Inside each plastic end cap of a carriage, a roller presses a thin sealing strip flat. It needs an axle.

Measure from the middle of the cap, outward both ways. Two ribs, 1.5 mm thick, have their inner faces at 46 mm. The side walls run from 68.9 to 70.9 mm. Ribs and walls all have 4.1 mm holes in line. The roller is acetal, 91 mm long with a 4.3 mm bore, and turns on the axle at up to 53 turns a second. The strip pushes it with 3 N at most.

The axle goes in from the side, must not work its way out, and must come out again when the roller is changed. The cap is open from below. Ends may stand at most 0.5 mm outside the walls. Some dust gets in; grease is applied once, at assembly. Quantity: 1,000 a year.

With 3 N on it the axle could be thinner, but the holes set 4 mm. Even with the whole load at mid span between the ribs, bending stress is 3 x 93.5 / 4 / 6.3 = 11 MPa, and the sag is about 0.02 mm.

I take 4 mm bright bar in stainless 303, which turns freely and does not rust when the grease has gone. The bar's drawn surface serves as the running surface, so only the ends are machined.

The length is 141.5 mm, just inside the outer wall faces. A groove near each end, 3.2 mm in diameter and 0.65 mm wide, takes a standard E-clip from below. The grooves end 68.7 mm from the middle, so each clip sits 0.2 mm inside its wall and stops the axle from moving out that way. With both clips off, the axle pushes out sideways. End chamfers of 0.4 mm lead it through the four holes.

The part in OpenSCAD (millimetres):

```openscad
// Roller axle.

$fn = 96;

ROD_D = 4;
ROLLER_AXLE_L = 141.5;
ROD_GROOVE = [3.2, 68.05, 0.65];  // root diameter, start, width
CHAMFER = ROD_D / 10;
eps = 0.01;

// Half section of a rod with chamfered ends, centred on the origin
module rod_profile(d, l, c) {
    r = d / 2;
    h = l / 2;
    polygon([
        [0, -h], [r - c, -h], [r, -h + c],
        [r, h - c], [r - c, h], [0, h]
    ]);
}

module groove_profile(d, groove) {
    root = groove[0];
    start = groove[1];
    width = groove[2];
    translate([root / 2, start])
        square([(d - root) / 2 + eps, width]);
}

module axle() {
    rotate_extrude()
        difference() {
            rod_profile(ROD_D, ROLLER_AXLE_L, CHAMFER);
            groove_profile(ROD_D, ROD_GROOVE);
            mirror([0, 1]) groove_profile(ROD_D, ROD_GROOVE);
        }
}

axle();
```
